Two identical pieces of this kind form a fixed shoulder pin that runs right through a toy's body and must not turn. Distances are from the body's middle plane and alike on both sides. Side plates lie from 9.5 to 12 mm and a spacer from 12 to 14.5 mm, all with cross-shaped holes whose two slots are 10.8 by 2.5 mm. Then come two moving parts: a leg's guide slot, 10.8 mm wide, between 15.4 and 18.4 mm, and an arm with an 11 mm hole, which needs room from 18.4 to 21.6 mm. A retaining cap 2.5 mm thick, with cross slots of 7.3 by 2.5 mm, closes each end. The guide pushes with up to 9 N. Children build it without glue or measuring, and 40,000 pieces are needed a year.

Cross-shaped holes ask for a cross-shaped pin, and two flat strips make one. Each has a slit from its middle to one end, 2.4 mm wide for 2.5 mm plywood, and the pair slides together and grips. Both come off the laser alike, so there is no left or right.

The width steps down outward, and its two square steps tell the child where to stop. A 13 mm collar fills the 19 mm between the side plates and centres the pin. Next comes 11 mm, tight in the 10.8 mm slots of plate and spacer. A ramp 0.4 mm long then leads down to 10.2 mm, on which guide and arm run free. At 21.65 mm the strip drops to 7.5 mm; the cap presses on there and stops against the step, so it cannot clamp the arm.

The ends stand 0.3 mm out of the caps and are chamfered. With the load only 5 mm from the side plate, bending is slight.

CAD program (CadQuery, mm):

```python
"""Pin strip. Two of these slide into each other and make the cross-shaped shoulder pin."""

import cadquery as cq

T = 2.5  # basswood plywood; the slots follow it, so it is set to each batch's measured thickness
PINCH = 0.1  # a slot whose tab is rocked in use is this much narrower than the sheet, too
LEAD = 0.4  # lead-in on the corners of tabs
PLAY = 0.5  # running fit, wood on wood
GEARBOX_W = 18.8
SHAFT_SPAN = 36.8
BOX_W = GEARBOX_W + 0.2
SIDE_OUT = BOX_W / 2 + T
SHAFT_END = SHAFT_SPAN / 2
HIP_PLAY = PLAY  # the leg's end play, so that a leg of thick sheet still runs free
LEG_Y = SHAFT_END - (T + HIP_PLAY) / 2
PIN_W, JOURNAL_W, PIN_END_W = 11, 10.2, 7.5  # the cross in the body, under fork and arm, and in the cap
PIN_COLLAR_W = 13  # its middle, which the two side plates shut in
ARM_Y = LEG_Y + T + PLAY
PIN_STEP = ARM_Y + T / 2 + PLAY  # the cap stops here
PIN_END = PIN_STEP + T + 0.3

seat = SIDE_OUT + T
steps = [
    (0, PIN_COLLAR_W),
    (BOX_W / 2, PIN_COLLAR_W),
    (BOX_W / 2, PIN_W),
    (seat, PIN_W),
    (seat + LEAD, JOURNAL_W),
    (PIN_STEP, JOURNAL_W),
    (PIN_STEP, PIN_END_W),
    (PIN_END - LEAD, PIN_END_W),
    (PIN_END, PIN_END_W - 2 * LEAD),
]
outline = [(x, -w / 2) for x, w in steps] + [(x, w / 2) for x, w in steps[::-1]]
slot = cq.Workplane("XY").box(PIN_END, T - PINCH, 2 * T, centered=(False, True, True))

result = (
    cq.Workplane("XY")
    .polyline(outline)
    .close()
    .extrude(T / 2, both=True)
    .mirror("YZ", union=True)
    .cut(slot)
)
```
